This part closes the rod end of a 20 mm bore air cylinder and mounts it. Positions run from the mounting shoulder.

- Ahead: a 4 mm plate with a 20.2 mm hole, then a 6.5 mm thick M20 x 1.5 nut.
- Behind: a tube, 20 mm bore and 0.65 mm wall, starts at 15 mm. Its end is rolled inward to hold 1.2 kN; an O-ring 17.5 x 1.5 seals it.
- A 7.96 mm rod runs in a bush 8 x 10 x 8. Its seal (8 x 10.5 x 2.8, plus a 1 mm dust lip), a 0.46 mm retainer and a 0.4 mm ring for an 11.1 mm groove must go in from the front, round the rod.
- The retracted rod's flats end 11.8 mm ahead; the lip stays behind them.
- A bumper, 14 mm with a 14.8 x 1.15 mm foot, clips into the inner end, at 22 mm.
- An R 1/8 fitting enters up to 7.4 mm; air needs 12.6 mm².
- 10 bar, damp surroundings, 20,000 a year.

The gland decides the nose. A straight 10.5 mm bore, 6.5 mm deep, takes the seal with the rod in place. The ring groove starts 2.5 mm from the nose's face, which puts the dust lip 1.2 mm behind the rod's flats.

Behind the gland the bush seats against a small shoulder, and a 9.2 mm hole leaves about 17 mm² round the rod for air. The port sits on a flat 12 mm from the axis, so a fitting 7.4 mm deep stays 0.6 mm off the rod.

The spigot has a rounded groove, 0.6 mm deep, for the rolled tube, and a 17.6 mm O-ring groove that gives 20% squeeze. An undercut recess holds the bumper's foot. A relief behind the M20 thread lets the nut run up to the plain collar, which locates in the plate.

I turn it from 6061-T6 bar, with gland and spigot in one chucking so that bush and tube line up, then mill the flats and anodise it.

CAD program (CadQuery, mm):

```python
"""Front cover."""

from math import cos, radians, sin
import cadquery as cq

BORE = 20
EDGE = 0.3  # broken edges and small lead-ins
SEAL_LEAD_L = 0.6  # lead-in that a seal passes
SEAL_LEAD = 0.15
COVER_D = 28
COVER_AF = 24
COVER_L = 15
COVER_CHAMFER = 0.5
TUBE_SEAT_D = 22  # the raised ring that the tube butts on, with a 45 degree flank
TUBE_SEAT_L = 0.5  # within the cover's length
NOSE_D = 20  # M20 x 1.5 (ISO 261); the plain root locates in the plate
NOSE_L = 13
NOSE_CHAMFER = 1
COLLAR_L = 1  # the plain root on the nose
NOSE_RELIEF_D = 18  # lets the nut run up to it
NOSE_RELIEF_W = 1.5
PORT_AT = 8  # from the mounting shoulder
PORT_D = 9.728
PORT_THREAD_L = 7.5  # full thread; an R 1/8 fitting enters 7.4 at most and stays 0.6 off the rod
PORT_TAP_L = PORT_THREAD_L + 3.5  # room for the tap's lead of 3 pitches
PORT_DRILL = 8.6
PORT_SINK_D = 10.4
SPIGOT_L = 7
SPIGOT_D = BORE - 0.06
O_GROOVE_AT = 4  # from the tube's end
O_GROOVE_W = 2
O_GROOVE_D = 17.6  # 20% squeeze
RECESS_D = 14  # bumper recess
RECESS_L = 2.5
UNDERCUT_D = 15  # takes the bumper's foot
UNDERCUT_W = 1.3
AIRWAY_D = 9.2  # leaves 17 mm2 round the rod
COVER_END = COVER_L + SPIGOT_L
GLAND_D = 10.5  # a straight bore, so that the seal is fitted and changed with the rod in place
GLAND_L = 6.5
RING_GROOVE_AT = 2.5  # keeps the wiper 1.2 behind the ramps of the retracted rod's flats
RING_GROOVE_W = 0.5
RING_GROOVE_D = GLAND_D + 0.6  # for a size 10.5 ring, 11.3 across when free
BUSH_SEAT_D = 10
BUSH_L = 8
RING_AT = RING_GROOVE_AT - NOSE_L
BUSH_AT = GLAND_L - NOSE_L
BUMPER_AT = COVER_END - RECESS_L
TUBE_D = 21.3  # precision-drawn cylinder tube, its bore H9 and Ra 0.4 as sold
TUBE_WALL = (TUBE_D - BORE) / 2
ROLL_AT = 2.2  # the groove's middle, from the tube's end
ROLLER_R = TUBE_WALL  # 304 bends no tighter than its thickness
ROLL_EDGE_R = TUBE_WALL  # the spigot's rounded groove edges
ROLL_FLANK = 48  # degrees


def turned(*points):
    """A solid revolved about Z, from (radius, z) corners."""
    return cq.Workplane("XZ").polyline(points).close().revolve(360, (0, 0, 0), (0, 1, 0))


def ring(inner_d, outer_d, start, width):
    """A ring or groove of rectangular section."""
    return turned((inner_d / 2, start), (outer_d / 2, start), (outer_d / 2, start + width), (inner_d / 2, start + width))


def roll_points(r, z, root_r, edge_r):
    """Where the three arcs of a rolled groove meet: edge, flank, flank, edge."""
    flank = radians(ROLL_FLANK)
    half, root_half, drop = (root_r + edge_r) * sin(flank), root_r * sin(flank), edge_r * (1 - cos(flank))
    return (r, z - half), (r - drop, z - root_half), (r - drop, z + root_half), (r, z + half)


def roll_groove(r, z, root_r, edge_r):
    """A rolled groove in a cylinder of radius r."""
    a, b, c, d = roll_points(r, z, root_r, edge_r)
    return (
        cq.Workplane("XZ")
        .moveTo(*a)
        .radiusArc(b, -edge_r)
        .radiusArc(c, root_r)
        .radiusArc(d, -edge_r)
        .close()
        .revolve(360, (0, 0, 0), (0, 1, 0))
    )


def cover_blank(port_depth):
    """The cover without its gland, airway and thread relief: shoulder on z = 0, thread below it, spigot above, port toward +Y."""
    nose, seat, body_l = NOSE_D / 2, TUBE_SEAT_D / 2, COVER_L - TUBE_SEAT_L
    return (
        # Body with four flats
        cq.Workplane("XY")
        .circle(COVER_D / 2)
        .extrude(body_l)
        .edges("%CIRCLE")
        .chamfer(COVER_CHAMFER)
        .intersect(cq.Workplane("XY").rect(COVER_AF, COVER_AF).extrude(body_l))
        # Seat for the tube's end
        .union(turned((0, body_l), (seat + TUBE_SEAT_L, body_l), (seat, COVER_L), (0, COVER_L)))
        # Mounting thread
        .union(turned((0, -NOSE_L), (nose - NOSE_CHAMFER, -NOSE_L), (nose, NOSE_CHAMFER - NOSE_L), (nose, 0), (0, 0)))
        # Spigot, with grooves for the rolled tube and the O-ring
        .union(ring(0, SPIGOT_D, COVER_L, SPIGOT_L))
        .cut(roll_groove(BORE / 2, COVER_L + ROLL_AT, ROLLER_R + TUBE_WALL, ROLL_EDGE_R))
        .cut(ring(O_GROOVE_D, BORE, COVER_L + O_GROOVE_AT, O_GROOVE_W))
        # Undercut recess for the bumper
        .cut(ring(0, RECESS_D, BUMPER_AT, RECESS_L))
        .faces(">Z")
        .edges()
        .chamfer(EDGE)
        .cut(ring(0, UNDERCUT_D, BUMPER_AT, UNDERCUT_W))
        # Port
        .faces(">Y")
        .workplane(origin=(0, 0, PORT_AT))
        .hole(PORT_DRILL, port_depth)
        .pushPoints([(0, 0)])
        .cskHole(PORT_D, PORT_SINK_D, 90, PORT_TAP_L)
    )


gland = GLAND_D / 2
cover = (
    cover_blank(COVER_AF / 2)
    .cut(ring(0, AIRWAY_D, -NOSE_L, NOSE_L + COVER_END))
    .cut(ring(NOSE_RELIEF_D, COVER_D, -COLLAR_L - NOSE_RELIEF_W, NOSE_RELIEF_W))
    # Bushing seat and gland, with the groove for the retaining ring
    .cut(ring(0, BUSH_SEAT_D, BUSH_AT, BUSH_L))
    .cut(turned((0, -NOSE_L), (gland + SEAL_LEAD, -NOSE_L), (gland, SEAL_LEAD_L - NOSE_L), (gland, BUSH_AT),
                (BUSH_SEAT_D / 2, BUSH_AT + SEAL_LEAD_L), (0, BUSH_AT + SEAL_LEAD_L)))
    .cut(ring(0, RING_GROOVE_D, RING_AT, RING_GROOVE_W))
)

result = cover
```
